Between a stator's front end and its coils lies this insulator, which must keep wire off the steel and hold each coil in place while a needle winds 38 turns of 0.75 mm on every tooth. The stack has a 41 mm bore, twelve teeth 6 mm wide, slots with 2.4 mm mouths reaching 33.8 mm from the axis, and three radial slots of 1.7 x 2.3 mm on a 34.2 mm radius at 15, 135 and 225° seen from the rear, each behind a tooth; slot papers stand 2.5 mm out of its face, and the coils build up 3.8 mm over them at the outside and 1.7 mm at the inside. A 40 mm rotor passes through, a plate 65 mm across lies 8.4 mm in front of the stack, the winding reaches 140 °C, and 20,000 are wanted yearly.

PPS-GF40 keeps its shape at 140 °C and flows into thin walls, so one moulding covers all twelve teeth.

The tooth covers are 2.5 mm thick, level with the slot papers, which gives the same creepage to the core everywhere. They stay 0.1 mm inside the teeth's flanks, clear of papers and needle.

Coils are fenced on both sides. The outer rim is 8 mm high, above the coils' 6.3 mm and still short of the plate in front. The inner guards are 5.8 mm high, because the coils reach only 4.2 mm there. They start 20.7 mm from the axis, so the rotor passes freely.

Three pegs, 1.6 mm thick and 2 mm long, drop into the stack's slots. Their uneven angles allow one position only. The wound coils then hold the part down, so it needs no screws or clips.

CAD program (FreeCAD, mm):

```python
"""End insulator. z = 0 is the stack's front face and z points to the motor's front, so angles seen from the rear change sign here."""

import FreeCAD as App
import Part
from FreeCAD import Vector
from math import cos, radians, sin, tan

DRAFT = 0.5
TEETH = 12
TOOTH_W = 6
SLOT_IN = 22.5
SLOT_OUT = 33.1
SLOT_BACK = 33.8
TOOTH_PITCH = 360 / TEETH
TOOTH_ANGLES = [TOOTH_PITCH * (k + 0.5) for k in range(TEETH)]
PEG_R = 34.2
PEG_D = 1.6
PEG_L = 2
PEG_ANGLES = (15, 135, 225)  # in the stack, seen from the rear; uneven, so that the part goes on one way only
LINER_PLAY = 0.1
CAP_T = 2.5  # the tooth covers and the liners' cuffs: the creepage from winding to core
CAP_D, RIM_H, GUARD_H, GUARD_IN, GUARD_OUT, GUARD_W = 70.4, 8, 5.8, 20.7, 22.85, 8.4
PIN_AT = 21.75
Z = Vector(0, 0, 1)


def polar(r, angle):
    return r * cos(radians(angle)), r * sin(radians(angle))


def ring_of(r, angles):
    return [polar(r, a) for a in angles]


def inset(points, d):
    """Move the sides of a counterclockwise polygon inwards by d."""
    moved = []
    for i, p in enumerate(points):
        before = Z.cross(p - points[i - 1]).normalize()
        after = Z.cross(points(i + 1) - p).normalize() if callable(points) else Z.cross(points[(i + 1) % len(points)] - p).normalize()
        moved.append(p + (before + after) * (d / (1 + before.dot(after))))
    return moved


def tapered(points, height, taper):
    """Prism on a counterclockwise polygon at z = 0; it narrows upwards if taper is positive."""
    top = [p + Z * height for p in inset(points, height * tan(radians(taper)))]
    return Part.makeLoft([Part.makePolygon(w + w[:1]) for w in (points, top)], True, True)


def on_teeth(shape):
    return [shape.rotated(Vector(0, 0, 0), Z, a) for a in TOOTH_ANGLES]


peg_angles = [-a for a in PEG_ANGLES]

yoke, half, heel = SLOT_OUT + LINER_PLAY, TOOTH_W / 2 - LINER_PLAY, SLOT_IN - LINER_PLAY
side = [(GUARD_IN, GUARD_W / 2), (heel + half - GUARD_W / 2, GUARD_W / 2), (heel, half), (GUARD_OUT, half)]

rim = Part.makeCone(CAP_D / 2, CAP_D / 2 - RIM_H * tan(radians(DRAFT + 0.1)), RIM_H)

# flats at the teeth, with the corners between them cut off at the slots' backs
flat = (SLOT_BACK + LINER_PLAY - yoke * cos(radians(TOOTH_PITCH / 2))) / sin(radians(TOOTH_PITCH / 2))
bore = []
for a in TOOTH_ANGLES:
    turn = App.Rotation(Z, a)
    bore += [turn.multVec(Vector(yoke, -flat, 0)), turn.multVec(Vector(yoke, flat, 0))]
rim = rim.cut(tapered(bore, RIM_H, -DRAFT - 0.1))

cover = Part.makeBox(yoke + 0.5 - PIN_AT, 2 * half, CAP_T, Vector(PIN_AT, -half, 0))
guard = tapered(
    [Vector(u, -v, 0) for u, v in side] + [Vector(u, v, 0) for u, v in side[::-1]],
    GUARD_H,
    DRAFT + 0.1,
)
pegs = [
    Part.makeCone(PEG_D / 2, PEG_D / 2 - PEG_L * tan(radians(1)), PEG_L, Vector(x, y, 0), Vector(0, 0, -1))
    for x, y in ring_of(PEG_R, peg_angles)
]

cap = rim.multiFuse(on_teeth(cover)).removeSplitter()
cap = cap.multiFuse(on_teeth(guard)).removeSplitter()
result = cap.multiFuse(pegs).removeSplitter()
Part.show(result)
```
